A technician pulls a router's cooling module out of its bay by this grip, with one finger.

- It stands on a steel front, 3 mm thick in all, with two 2.9 mm holes, 27.5 mm apart. The back of the front can be reached while the grip is fitted.
- Datum: the front's outer face, midway between the holes. Nothing may stand out more than 28.5 mm from it.
- Loads at the middle of the grip: 100 N straight out, or 50 N square to the plane through both holes and the pull.
- Bare hands, indoor air up to 50 °C.
- 4,000 are needed a year.

One finger needs about 20 mm of width, and the holes are 27.5 mm apart, so a plain U of 4 mm rod leaves 23.5 mm inside. It reaches 22.5 mm out, with 18.5 mm clear behind the bar.

The straight pull bends the bar by at most 100 × 27.5/4 = 688 N·mm; over 6.28 mm³ that is 109 MPa. The load across bends each leg by 25 × 20.5 = 512 N·mm. Where the leg is tapped M2.5, 5.3 mm³ remain, which gives 96 MPa. Annealed stainless 304 yields near 210 MPa, needs no plating and takes the tight bends, 2 mm inside.

Both ends are drilled 9 mm deep and tapped for 7 mm. M2.5 x 8 screws from behind reach 5 mm into them, and 0.75 mm of wall stays round the thread. The rod is bent, drilled in a jig and polished.

The model, in CadQuery:

```python
"""Handle."""

import cadquery as cq

ROD_D = 4
HANDLE_SPAN = 27.5
HANDLE_REACH = 20.5
HANDLE_R = 4
HANDLE_THREAD = 2.5
HANDLE_TAP = 7
HANDLE_CORE = 2.05
HANDLE_DRILL = 9
HANDLE_YS = (-HANDLE_SPAN / 2, HANDLE_SPAN / 2)

left, right = HANDLE_YS
path = (
    cq.Workplane("XY")
    .moveTo(0, left)
    .lineTo(HANDLE_REACH - HANDLE_R, left)
    .tangentArcPoint((HANDLE_R, HANDLE_R))
    .lineTo(HANDLE_REACH, right - HANDLE_R)
    .tangentArcPoint((-HANDLE_R, HANDLE_R))
    .lineTo(0, right)
)
handle = (
    cq.Workplane("YZ")
    .center(left, 0)
    .circle(ROD_D / 2)
    .sweep(path)
    .copyWorkplane(cq.Workplane("ZY"))
    .pushPoints([(0, y) for y in HANDLE_YS])
    .cboreHole(HANDLE_CORE, HANDLE_THREAD, HANDLE_TAP, HANDLE_DRILL)
)

result = handle
```
